Everything that a small rotary table carries passes through this shaft into two ball bearings. Datum: the face against which the lever and table are screwed; z runs toward the bearings, in millimetres.
- Below z 0: a 2.5 lever, then the table, both with a 6 H7 centre bore. The bore is free for 5.5 or more.
- Four M2.5 screws at radius 6.5, every 90°, reach 3 into the shaft.
- A 2.5 dowel at radius 6.5, 45° from a screw, is pressed 3 deep.
- Inner rings, 15 bore and 19.2 outside, stand from z 5.2 to 19.7. Only the inner ring may be touched.
- An M15 x 0.75 nut follows, to z 23.5.
- Loads: 39 N along the axis; 220 N sideways at z 1.8 in a jam. The drive's torque goes from lever to table.
- The table must run parallel within 0.05 overall.

Table run-out starts here, so the bearing seat, the pilot and both flange faces are ground in one holding after turning. That holding is between centres, which solid ends couldn't take, so each end has a 60° centre hole, drilled 1.6 mm, opened to 3.35 mm at the mouth and 3.5 mm deep. On the pilot's end this leaves a flat 1 mm wide round the mouth. 303 stainless needs no coating on those fits.

The flange is 19 mm across, just inside the inner ring's 19.2, and 5.2 mm thick. That takes the M2.5 threads with their drill points and leaves 0.4 mm before the bearing shoulder. A pilot of 5.98 mm, 5.5 mm long, centres lever and table together. Undercuts 1 mm wide at both shoulders give the grinding wheel somewhere to end.

The dowel fixes the angle between lever and table, which pass the torque between them. The shaft itself takes the 220 N sideways, 6.9 mm from the first bearing's centre: 1.5 N m of bending, about 5 MPa. At the far end the M15 thread runs out into a relief 13.9 mm across, which begins under the last bearing so that the nut can close fully.

The part in OpenSCAD (millimetres):

```openscad
// Spindle.

$fn = 96;
eps = 0.01;

PITCH = [[2, 0.4], [2.5, 0.45], [3, 0.5]];
DRILL_POINT = 140;
EDGE = 0.4;
SMALL_EDGE = 0.2;
LEAD_IN = 0.3;
PRESS = 0.02;
SLIP = 0.02;
BEARING_BORE = 15;
BEARING_W = 7;
BEARING_Z = 16;    // where the first bearing starts; heights ending in _Z count from the table's outer face
SPACER_T = 0.5;
RING_Z = BEARING_Z + 2 * BEARING_W + SPACER_T;
RING_T = 3.8;
TABLE_T = 6.5;
HUB_T = 1.8;
PILOT_D = 6;
PILOT_L = 5.5;
TABLE_SCREW_R = 6.5;
TABLE_TAP = 3.7;
DOWEL_D = 2.5;
DOWEL_IN = 3;
DOWEL_TURN = 45;
LEVER_T = 2.5;
LEVER_Z = TABLE_T + HUB_T;
SPINDLE_Z = LEVER_Z + LEVER_T;
SPINDLE_FLANGE_D = 19;
RELIEF_W = 1.5;
RELIEF_D = 13.9;
UNDERCUT_W = 1;
UNDERCUT = 0.2;
CENTRE_D = 1.6;
CENTRE_MOUTH_D = 3.35;
CENTRE_DEPTH = 3.5;
CENTRE_ANGLE = 60;

function tap_drill(m) = m - lookup(m, PITCH);

// The core hole goes on under the tap.
function core_depth(m, depth) = depth + 1.5 * lookup(m, PITCH) + 0.05;

function point_length(d) = d / 2 / tan(DRILL_POINT / 2);

// A profile of [radius, z] revolved about z.
module turned(profile) {
    rotate_extrude() polygon(profile);
}

// A blind hole that ends in the drill's point, with a chamfered mouth.
module drilled_hole(d, depth) {
    turned([[0, eps], [d / 2 + SMALL_EDGE, eps], [d / 2 + SMALL_EDGE, 0],
            [d / 2, -SMALL_EDGE], [d / 2, -depth], [0, -depth - point_length(d)]]);
}

// A blind metric thread over its core hole.
module tapped_hole(m, depth) {
    core = tap_drill(m);
    floor_z = -core_depth(m, depth);
    turned([[0, eps], [m / 2, eps], [m / 2, -depth], [core / 2, -depth],
            [core / 2, floor_z], [0, floor_z - point_length(core)]]);
}

// A centre hole with a conical mouth.
module centre_hole() {
    cone_l = (CENTRE_MOUTH_D - CENTRE_D) / 2 / tan(CENTRE_ANGLE / 2);
    turned([[0, eps], [CENTRE_MOUTH_D / 2, eps], [CENTRE_MOUTH_D / 2, 0],
            [CENTRE_D / 2, -cone_l], [CENTRE_D / 2, -CENTRE_DEPTH], [0, -CENTRE_DEPTH]]);
}

// A place on the table's screw circle for a hole that goes up from z = 0.
module from_below(degrees) {
    rotate(degrees) translate([TABLE_SCREW_R, 0, 0]) rotate([180, 0, 0]) children();
}

SPINDLE_SHOULDER = BEARING_Z - SPINDLE_Z;
SPINDLE_L = RING_Z + RING_T - SPINDLE_Z;
SPINDLE_RELIEF = SPINDLE_L - RING_T - RELIEF_W + 0.3;    // the thread runs out under the bearing
SPINDLE_PILOT_D = PILOT_D - SLIP;

seat = BEARING_BORE / 2;
flange = SPINDLE_FLANGE_D / 2;
pilot = SPINDLE_PILOT_D / 2;

module spindle() {
    difference() {
        turned([
            [0, -PILOT_L], [pilot - LEAD_IN, -PILOT_L], [pilot, LEAD_IN - PILOT_L],
            [pilot, -UNDERCUT_W], [pilot - UNDERCUT, -UNDERCUT_W], [pilot - UNDERCUT, 0],
            [flange - LEAD_IN, 0], [flange, LEAD_IN],
            [flange, SPINDLE_SHOULDER - SMALL_EDGE], [flange - SMALL_EDGE, SPINDLE_SHOULDER],
            [seat - UNDERCUT, SPINDLE_SHOULDER], [seat - UNDERCUT, SPINDLE_SHOULDER + UNDERCUT_W],
            [seat, SPINDLE_SHOULDER + UNDERCUT_W],
            [seat, SPINDLE_RELIEF], [RELIEF_D / 2, SPINDLE_RELIEF],
            [RELIEF_D / 2, SPINDLE_RELIEF + RELIEF_W], [seat, SPINDLE_RELIEF + RELIEF_W],
            [seat, SPINDLE_L - EDGE], [seat - EDGE, SPINDLE_L], [0, SPINDLE_L]
        ]);
        for (k = [0:3])
            from_below(90 * k) tapped_hole(2.5, TABLE_TAP);
        from_below(DOWEL_TURN) drilled_hole(DOWEL_D - PRESS, DOWEL_IN + 0.5);
        // centre holes, for grinding in one holding
        translate([0, 0, SPINDLE_L]) centre_hole();
        translate([0, 0, -PILOT_L]) rotate([180, 0, 0]) centre_hole();
    }
}

spindle();
```
